The wheel belongs to the first spur stage of a pan-tilt gearbox, where it meets an 11-tooth steel pinion of module 0.4, profile shift +0.35, at 12 mm between centres. It must turn with a second pinion, through a knurled 6.02 mm spigot 2.6 mm long that ends at a shoulder. From the face of the bush below, the wheel may start at 0.1 mm, and another wheel sweeps over it at 3.0 mm. It passes on 0.27 N m in running and 0.48 N m when the motor stalls, at up to 27 rpm in grease, each flank takes under a million load cycles in twenty years, and 3,000 are made a year.

The centre distance fixes 49 teeth: 2 x 12 / 0.4 - 11. A shift of -0.35 balances the pinion's, and the tips come to 20.1 mm across.

Width is the real choice. At 2.6 mm the wheel fills the spigot and still passes 0.3 mm under the wheel above. The tooth force is 0.27 N m / 9.8 mm = 28 N. I estimate 880 MPa on the flanks in running and 1,170 at a stall, to be tested; for so few cycles, 42CrMo4 tempered to 320 HV allows about 1,070 and 1,270. Hardening is therefore left out, and the wheel is turned, reamed, hobbed and tumbled.

It is a flat disc without a hub, since the spigot brings its own shoulder. The 6 mm bore presses onto the knurl, helped by a 0.3 mm chamfer on one side.

The model, in FreeCAD:

```python
"""First wheel; z = 0 is its underside, 0.1 mm above the face of the bush below, and the chamfered side faces the spigot's shoulder."""

import math
import FreeCAD as App
import Part
from FreeCAD import Vector

EDGE = 0.3
SHAFT_SEAT = 9
PRESSURE_ANGLE = 20
BACKLASH = 0.04
MODULE = {1: 0.4, 2: 0.5, 3: 0.5, 4: 0.8}  # by stage
WHEEL_TEETH = {1: 49, 2: 54, 3: 46, 4: 32}
WHEEL_SHIFT = {1: -0.35, 2: -0.35, 3: -0.4, 4: -0.14}  # the last pair's sum opens it to the centres of the two before
WHEEL_W = {1: 2.6, 2: 5.5, 3: 2.5, 4: 6}
SPIGOT_D = {1: 3.5, 2: 6, 3: 10, 4: 6.4}  # knurled, in the wheel of the stage before; a hardened wheel's bore is ground down to its core, which the knurl bites
WHEEL_BORE = {1: SPIGOT_D[2], 2: SPIGOT_D[3], 3: SPIGOT_D[4], 4: SHAFT_SEAT}


def polar(radius, angle):
    return Vector(radius * math.cos(math.radians(angle)), radius * math.sin(math.radians(angle)), 0)


def teeth_outline(module, teeth, shift, pitch_r=None):
    """Involute teeth, one of them on +x."""
    alpha = math.radians(PRESSURE_ANGLE)
    pitch = pitch_r or module * teeth / 2
    base, root, tip = pitch * math.cos(alpha), pitch - (1.25 - shift) * module, pitch + (1 + shift) * module
    thick = module * (math.pi / 2 + 2 * shift * math.tan(alpha)) - BACKLASH
    start = max(base, root)

    def flank(r, k, side):
        roll = math.acos(min(base / r, 1))
        half = thick / 2 / pitch + math.tan(alpha) - alpha - math.tan(roll) + roll
        return polar(r, k * 360 / teeth + side * math.degrees(half))

    middle = 0.55 * start + 0.45 * tip
    edges = []
    for k in range(teeth):
        if start > root:
            edges.append(Part.LineSegment(flank(root, k, -1), flank(start, k, -1)).toShape())
        edges.append(Part.Arc(flank(start, k, -1), flank(middle, k, -1), flank(tip, k, -1)).toShape())
        edges.append(Part.Arc(flank(tip, k, -1), polar(tip, k * 360 / teeth), flank(tip, k, 1)).toShape())
        edges.append(Part.Arc(flank(tip, k, 1), flank(middle, k, 1), flank(start, k, 1)).toShape())
        if start > root:
            edges.append(Part.LineSegment(flank(start, k, 1), flank(root, k, 1)).toShape())
        edges.append(Part.Arc(flank(root, k, 1), polar(root, (k + 0.5) * 360 / teeth), flank(root, k + 1, -1)).toShape())
    return Part.Face(Part.Wire(edges))


stage = 1

wheel = teeth_outline(MODULE[stage], WHEEL_TEETH[stage], WHEEL_SHIFT[stage]).extrude(Vector(0, 0, WHEEL_W[stage]))
bore = Part.makeCylinder(WHEEL_BORE[stage] / 2, WHEEL_W[stage])
countersink = Part.makeCone(WHEEL_BORE[stage] / 2, WHEEL_BORE[stage] / 2 + EDGE, EDGE, Vector(0, 0, WHEEL_W[stage] - EDGE))

result = wheel.cut(bore).cut(countersink)
Part.show(result)
```
